If the winding of a 230 V drill motor fails, its iron core must not make the shaft live, because gears and cutter hang on that shaft; a sleeve between core and shaft prevents it. The shaft measures 14.03 mm, knurled, up to the core's upper end and 13.5 mm beyond, and the core, 55 mm long, has a bore of 16.1 mm; from the core's lower end, the winding's heads reach from -15 to +70 mm, the fan ends at -27 and the commutator starts at +77. The sleeve passes on the motor's torque, at most 1.06 N m, at 16,700 rpm in a motor that is cut off when its field winding reaches 130 °C, and 2,000 are used a year.

The gap between shaft and core leaves a wall of 1 mm, which has to insulate, carry torque and stay round when warm. Filament-wound glass-epoxy tube does this and can be bought ground to 16 x 14 mm, so only the ends are faced and chamfered by 0.3 mm.

The torque is no trouble: 1,060 / 8 = 130 N at the outside, over π x 16 x 55 = 2,760 mm² of bond, is 0.05 MPa. The tube is pressed on the shaft's knurling with 0.03 mm, and the 0.1 mm of play in the core is room for the adhesive.

The length matters more. A sleeve as long as the core would leave the winding's heads facing bare shaft. This one is 98 mm long: it starts 6 mm below the lower head, so a leak has that much surface to cross, and runs up to the commutator, under the ends of the coils. It stops 6 mm short of the fan.

CAD program (CadQuery, mm):

```python
"""Shaft sleeve. It insulates core and winding from the shaft, and so from the gears and the cutter.

Its lower end is z = 0, 21 mm below the core's lower end; STACK_Z (the core's lower end), SHAFT_SLEEVE_Z and BRUSH_Z are heights above the gear cover's underside.
"""

import cadquery as cq

STACK_Z = 57
SHAFT_D = 14
WINDING_HEAD = 15
SHAFT_SLEEVE_D = 16
SHAFT_SLEEVE_Z = STACK_Z - WINDING_HEAD - 6
COMMUTATOR_H = 22
BRUSH_Z = 145
SHAFT_SLEEVE_L = BRUSH_Z - COMMUTATOR_H / 2 - SHAFT_SLEEVE_Z


sleeve = (
    cq.Workplane("XY")
    .circle(SHAFT_SLEEVE_D / 2)
    .extrude(SHAFT_SLEEVE_L)
    .faces("<Z or >Z")
    .edges()
    .chamfer(0.3)
    .faces(">Z")
    .workplane()
    .hole(SHAFT_D)
)

result = sleeve
```
